- Gives the end of a thin leg tube a strong thread. Six are used in each washbasin, 12,000 a year.
- The tube: 36 mm outside, 33 mm bore, sawn square, free inside for 100 mm.
- Datum: the outer joint face, against which a foot, a ring or a lock nut is tightened.
- Mating studs are M16 × 1.5. Fixed ones reach 21 mm in from the datum, with no thread on the first 3 mm. A levelling stud reaches 22 mm in at mid-setting, and moves 10 mm further in or 6 mm out.
- Axial load 1.5 kN, from stud or joint face into the tube.
- Fixed in the tube for good, then polished and plated with it.

Because the levelling stud can reach 32 mm in, the thread has to run right through. The plug is 22 mm long; with the stud 6 mm out, 16 mm of thread still holds, a full diameter.

It is turned from C360 brass bar and silver-soldered in. The body is 32.7 mm across, which leaves 0.15 mm a side for solder in the 33 mm bore. A rim 1.5 mm thick and 36 mm across sits on the tube's end. It squares the thread to the tube and carries the load: 1.5 kN on 163 mm² of tube end is 9 MPa, and none of it depends on the solder.

The rim is flush with the tube outside, so both polish as one surface. A 1 mm rounding on the inner end helps the plug into the bore. One form serves all six places, which keeps a single bar job running.

The part in FreeCAD (millimetres):

```python
"""Plug."""

import FreeCAD as App
import Part
from FreeCAD import Vector

LEG_D = 36
TUBE_WALL = 1.5
SOLDER_GAP = 0.3
STUD = 16
PLUG_D = LEG_D - 2 * TUBE_WALL - SOLDER_GAP
PLUG_L = 22
PLUG_RIM = 1.5

rim = Part.makeCylinder(LEG_D / 2, PLUG_RIM)
rim = rim.makeFillet(0.3, [e for e in rim.Edges if e.CenterOfMass.z < 0.01])

body = Part.makeCylinder(PLUG_D / 2, PLUG_L - PLUG_RIM, Vector(0, 0, PLUG_RIM))
body = body.makeFillet(1, [e for e in body.Edges if e.CenterOfMass.z > PLUG_L - 0.01])

plug = rim.fuse(body).cut(Part.makeCylinder(STUD / 2, PLUG_L + 2, Vector(0, 0, -1)))

result = plug
Part.show(result)
```
